- Job: the inboard wall of the starboard hull of a small twin-hull pond boat. It closes the hull and takes the two beams that carry the rest of the boat.
- Datum: the wall's front end at the bow's shoulder; distances run aft.
- The wall runs 702.5 mm aft and stands 141 mm high, from a ledge on the floor to the deck. The ledge is 10 mm wide.
- Two bulkheads, 5 mm thick, centred at 190.5 and 454.5. A 10 mm transom ends flush at 702.5. The edges of all three reach to 6 mm from the outer skin.
- Two beams, 20 × 20 mm with 3 mm bevels on the lower edges, cross at 178 and 442, flush with the top.
- Two M12 breathers at 90 and 320, 20 mm below the top.
- Load: up to 240 N down at each beam when the boat is carried by this hull.
- Fresh water outside, damp air inside. 10 a year.

The wall is flat and has to glue to everything round it, so I rout it from plywood. At 10 mm it fills the floor's ledge and lies flush with the skin.

Bulkheads and transom enter the inner face by 4 mm, which leaves 6 mm of wood behind them. The bulkhead housings are 5.2 mm wide: the extra 0.2 mm is room for epoxy, and the housings set the positions without a jig. The transom gets an open rebate at the end.

The beam notches go right through and follow the beam's own section with 0.1 mm all round. Thanks to the bevels, the round cutter meets only blunt inner corners. The worst load, 240 N on the notch's 14 × 10 mm flat, is 1.7 MPa, which plywood bears on edge.

The breather holes are 12.4 mm, an M12 thread plus a glue line. Notches and housings make the panel handed, so it is cut as the mirror of the port one.

The model, in CadQuery:

```python
"""Starboard inner side. x runs aft from the bow's shoulder, z inward from the outer skin. The finished panel lies upside down: its top edge is at -y."""

import math
import cadquery as cq

SIDES = (-1, 1)  # starboard, port
HULL_L = 702.5
HULL_H = 160
WALL = 10
CHINE = 19
PANEL_H = HULL_H - CHINE
BULKHEAD_T, HOUSING, HOUSING_PLAY = 5, 4, 0.2
VENT_D, VENT_Y, VENT_Z, GLUE_LINE = 12, (90, 320), 140, 0.2  # M12 breathers, in the shelter of the deck
TOWER_Y, POST, POST_X = 310, 22, 115
RAIL_T = 12
RING_IN = POST_X + POST / 2
BEAM = 20
BEAM_BEVEL = 3
BEAM_SECTION = [(s * y, z) for s in SIDES for y, z in [(BEAM / 2 - BEAM_BEVEL, -BEAM / 2), (BEAM / 2, BEAM_BEVEL - BEAM / 2), (BEAM / 2, BEAM / 2)][::s]]
BEAM_Y = [TOWER_Y + s * (RING_IN + RAIL_T / 2) for s in SIDES]
BULKHEAD_Y = [y + BEAM / 2 + BULKHEAD_T / 2 for y in BEAM_Y]


def side_housings():
    """From and to along a side: two housings for the bulkheads and the rebate for the transom."""
    return [(y - (BULKHEAD_T + HOUSING_PLAY) / 2, y + (BULKHEAD_T + HOUSING_PLAY) / 2) for y in BULKHEAD_Y] + [(HULL_L - WALL, HULL_L)]


def make_outer_side():
    side = cq.Workplane("XY").box(HULL_L, PANEL_H, WALL, centered=(False, True, False))
    for start, end in side_housings():
        housing = cq.Workplane("XY", origin=(start, 0, WALL - HOUSING)).box(end - start, PANEL_H, HOUSING, centered=(False, True, False))
        side = side.cut(housing)
    return side


def notch_outline(y):
    """A notch of the beam's own section, with a glue line, from one top corner to the other"""
    play, top = HOUSING_PLAY / 2, PANEL_H / 2
    return [(y + a + math.copysign(play, a), min(top - BEAM / 2 + z + math.copysign(play, z), top)) for a, z in BEAM_SECTION]


def make_port_inner_side():
    side = make_outer_side()
    for y in BEAM_Y:
        side = side.cut(cq.Workplane("XY").polyline(notch_outline(y)).close().extrude(WALL))
    vents = (
        cq.Workplane("XY")
        .pushPoints([(y, VENT_Z - CHINE - PANEL_H / 2) for y in VENT_Y])
        .circle(VENT_D / 2 + GLUE_LINE)
        .extrude(WALL)
    )
    return side.cut(vents)


result = make_port_inner_side().mirror("XZ")
```
